- This sheet closes the magnetic path behind the teeth of a motor stator; 110 of them make a stack 55 mm long.
- Datum: the motor's axis. Angles run from the x axis.
- Inside: twelve wound teeth, 6.4 mm wide, whose flat tips lie 35.3 mm from the axis, at 15 degrees and every 30. The stack is pushed over them endways and must hold them.
- Outside: an aluminium housing bored to 76 mm, which reaches 100 °C. The stack must not turn in it.
- A 3 mm set screw comes through the housing parallel to y, at x = -9.8; its tip stops at y = 35.6.
- Torque 9.6 N m at most; ten magnet poles at up to 3700 rpm.
- 1,100,000 sheets a year.

Ten poles at 3700 rpm reverse the flux at 5 x 3700 / 60 = 308 Hz, so the ring is built from 0.5 mm electrical steel to limit eddy currents. Over a million sheets a year call for a progressive die, and strip with bonding varnish turns them into a solid stack.

The ring is 3.35 mm wide between the teeth. Each side carries half a tooth's flux, and half a tooth is 3.2 mm. Twelve flat seats in the bore take the tips, with 0.01 mm of press on each flat and 0.04 mm of play across its width, so the stack slides on without scraping the teeth's flanks.

The outside is 76.1 mm, a shrink fit of 0.1 mm. Warm aluminium gives back more than half of that, so a 3.1 mm notch takes the set screw as a positive lock. It lies behind a tooth's middle, where the flux parts to both sides and the steel is least missed.

The model, in CadQuery:

```python
"""Yoke lamination."""

import cadquery as cq

FRAME = 80
HALF = FRAME / 2
STATOR_BORE = 76
TEETH, TOOTH_ANGLE = 12, 15
LAM_T = 0.5
SHRINK_FIT = 0.1
LOCK_X = -9.8
LOCK_W = 3.1
LOCK_L = 5
LOCK_PROUD = 0.6
TOOTH_W = 6.4
TOOTH_TIP = 35.3
YOKE_BORE, TIP_PLAY, TIP_PRESS = 69.4, 0.04, 0.01


def lock_notch():
    floor, mouth = HALF + LOCK_PROUD - LOCK_L, STATOR_BORE / 2 - 0.3
    return [(LOCK_X - LOCK_W / 2, floor), (LOCK_X + LOCK_W / 2, floor), (LOCK_X + LOCK_W / 2, mouth), (LOCK_X - LOCK_W / 2, mouth)]


def yoke_bore():
    """The yoke's bore, with a seat for each tooth's tip."""
    seats = (
        cq.Workplane("XY")
        .polarArray(TOOTH_TIP - TIP_PRESS - TOOTH_W / 2, TOOTH_ANGLE, 360, TEETH)
        .rect(TOOTH_W, TOOTH_W + TIP_PLAY)
        .extrude(LAM_T)
    )
    return cq.Workplane("XY").circle(YOKE_BORE / 2).extrude(LAM_T).union(seats)


lamination = (
    cq.Workplane("XY")
    .circle((STATOR_BORE + SHRINK_FIT) / 2)
    .extrude(LAM_T)
    .cut(yoke_bore())
    .cut(cq.Workplane("XY").polyline(lock_notch()).close().extrude(LAM_T))
)

result = lamination
```
